A lithium pouch cell lies in the battery box of a toy quadcopter, and something soft has to go on top of it. The pouch is 25 wide, 35 long and 8 thick, with edges rounded 2 along its length, and weighs 13 g with its small board.

Taking the pouch's top face as zero, the box's ceiling is 0.9 above it. In the ceiling are four holes 3.6 across, at (±10.3, 0), (0, 15.5) and (0, -16.5) from the pouch's middle, with steel screw heads 0.4 inside them. The pad must keep the pouch off these and stop it rattling. Cells vary a little in thickness and swell with age. In a 1.2 m fall the cell is thrown about at some 300 g, so it may press upward with 38 N. The pad has to come out with the cell when the cell is changed. 200,000 a year.

The gap is thin and changes with every cell, so the pad must be squeezed lightly from the start and still have some way to go. Foam 1.2 thick in a 0.9 gap is pressed by a quarter. That stops the rattle, and the rest gives way to a thicker or older cell.

I make it 24 x 35, nearly the whole top of the pouch. It then covers the screw heads wherever the pouch lies under them, and a fall spreads 38 N over 840 mm², only about 0.05 MPa. A narrower strip down the middle would leave the pouch bare under the two side holes.

Self-adhesive sheet keeps it on the cell, so both come out together. A plain rectangle is die-cut with little waste, and the corners are rounded 1 so that they don't lift.

CAD program (CadQuery, mm):

```python
"""Cell pad."""

import cadquery as cq

CELL_PAD = (24, 35, 1.2)  # on top of the cell, squeezed by a quarter: it parts the pouch from the screws' heads
PAD_CORNER = 1


def foam_pad(width, length, thickness):
    return (
        cq.Workplane("XY")
        .box(width, length, thickness, centered=(True, True, False))
        .edges("|Z")
        .fillet(PAD_CORNER)
    )


result = foam_pad(*CELL_PAD)
```
